A centrifuge lid needs a stiff core that joins its plastic shell, hinges, lock striker and guard collar. Origin: rotor axis at the plate's underside; y rearward, millimetres.

- Shell screws, 3.5 mm: (±100, −120), (±40, −125), (±100, 53). Inside, the shell is 245 wide at the front, with its front wall at y −140.
- Hinge pins, 8 mm, at y 101.9, z 12. The lid has from x 115.5 to 118.1 on each pin. A fixed bracket face, 8.1 behind the pin, must stop the lid at 90°.
- Springs push up with about 35 N each, 26 ahead of the pins.
- A 50 N push on the open lid, 253 from the pins, puts 790 N on each stop.
- Striker, M4: (13, −123.5), (25, −123.5). Earth lead, M4: tag (−72, 34), nylon clip (−62.5, 58).
- Welded below: collar, 180 bore. A rubber seal touches the underside out to radius 105.
- Sight glass, 28 mm, stands over the axis.
- 2,000 a year.

Laser-cut 2 mm S355, bent on a brake, gives a stiff tray. Both sides turn up 20 mm and run on rearward as the hinge arms, so the load passes from pin to plate without a joint. The arms are 2 mm thick and fit the 2.6 mm left on the pins.

The stop costs no extra part. The arm's upper edge lies 8.1 mm above the pin, so at 90° it lands on the bracket face 8.1 mm behind it. Where it lands the arm is 15.6 mm deep, and half of a 50 N push at 245 mm bends it with about 75 MPa.

A disc of 106 mm radius is joined to the rectangular plate, so the seal's lip always meets flat metal. The plate's rear edge lies 26 mm ahead of the pins, where the springs push. The sight hole is 24 mm, smaller than the glass, which rests on its border.

Once the collar is welded on, both are powder-coated together, with the hinge, striker and earth lead holes masked. Round the earth tag's hole a 10 mm circle of the upper face stays bare too. A coat of 0.08 mm would narrow the 8 mm hinge holes to 7.84 mm, too tight for the pins, and would insulate the earth lead from the plate.

The model, in FreeCAD:

```python
"""Lid plate. The origin lies 65 mm ahead of the rotor axis and 192 mm below the plate's underside."""

import FreeCAD as App
import Part
from FreeCAD import Vector
from math import sqrt

REAR = 175
AXIS_Y = 65  # the rotor stands under the sight hole
SIGHT_D = 28
LID_SCREWS = [(s * x, y) for s in (-1, 1) for x, y in ((100, -55), (40, -60), (100, 118))]
SHEET = 2
SETBACK = 2 * SHEET  # bends have an inner radius of one thickness
PLATE_Z, PLATE_HALF, PLATE_FRONT, PLATE_STEP = 192, 118, -73, 141
LID_STUD = (-72, 99)
CLINCH_D = 5.4
BOND_CLIPS = [(-62.5, 123), (-58, 165)]
HINGE_WIRE = 2.2
HINGE_COIL_R = 7
HINGE_REACH = HINGE_COIL_R + HINGE_WIRE / 2  # from the pin to the bracket's web, which stops the open lid
HINGE_Y = REAR - HINGE_REACH
HINGE_Z = 204
HINGE_D = 8
OPENING_R = 102
STRIKER_Y = (-71, -46)
STRIKER_SCREWS = (13, 25)


def flange(s, height, foot=SETBACK + 4, t=SHEET):
    """A bent leg and the foot that it rises from. s: the side of the plate, -1 or 1."""
    def at(inward, up):
        return Vector(s * (PLATE_HALF - inward), PLATE_FRONT, PLATE_Z + up)

    def bend(r):
        """The middle of the bend's arc of radius r."""
        return at(SETBACK - r / sqrt(2), SETBACK - r / sqrt(2))

    profile = Part.Wire([
        Part.makeLine(at(foot, 0), at(SETBACK, 0)),
        Part.Arc(at(SETBACK, 0), bend(2 * t), at(0, SETBACK)).toShape(),
        Part.makeLine(at(0, SETBACK), at(0, height)),
        Part.makeLine(at(0, height), at(t, height)),
        Part.makeLine(at(t, height), at(t, SETBACK)),
        Part.Arc(at(t, SETBACK), bend(t), at(SETBACK, t)).toShape(),
        Part.makeLine(at(SETBACK, t), at(foot, t)),
        Part.makeLine(at(foot, t), at(foot, 0)),
    ])
    return Part.Face(profile).extrude(Vector(0, PLATE_STEP - PLATE_FRONT, 0))


STRIKER_NUTS = [(x, sum(STRIKER_Y) / 2) for x in STRIKER_SCREWS]

half = PLATE_HALF - SETBACK
plate = Part.makeBox(2 * half, PLATE_STEP - PLATE_FRONT, SHEET, Vector(-half, PLATE_FRONT, PLATE_Z))
plate = plate.fuse(Part.makeCylinder(OPENING_R + 4, SHEET, Vector(0, AXIS_Y, PLATE_Z)))
holes = [Part.makeCylinder(SIGHT_D / 2 - 2, SHEET, Vector(0, AXIS_Y, PLATE_Z))]
for d, places in ((4, [*LID_SCREWS, LID_STUD, BOND_CLIPS[0]]), (CLINCH_D, STRIKER_NUTS)):
    for x, y in places:
        holes.append(Part.makeCylinder(d / 2, SHEET, Vector(x, y, PLATE_Z)))
plate = plate.cut(holes)

top, low = HINGE_Z + HINGE_REACH, HINGE_Z - 7.5
sides = []
for s in (-1, 1):
    sides.append(flange(s, top - PLATE_Z))
    # hinge arm
    x = min(s * PLATE_HALF, s * (PLATE_HALF - SHEET))
    end = HINGE_Y + 7.5
    arm = Part.makeBox(SHEET, end - PLATE_STEP, top - low, Vector(x, PLATE_STEP, low))
    for z, r in ((low, 7), (top, 8)):
        corner = Vector(x + SHEET / 2, end, z)
        arm = arm.makeFillet(r, [e for e in arm.Edges if e.CenterOfMass.distanceToPoint(corner) < 0.01])
    sides.append(arm.cut(Part.makeCylinder(HINGE_D / 2, SHEET, Vector(x, HINGE_Y, HINGE_Z), Vector(1, 0, 0))))

result = plate.multiFuse(sides).removeSplitter()
Part.show(result)
```
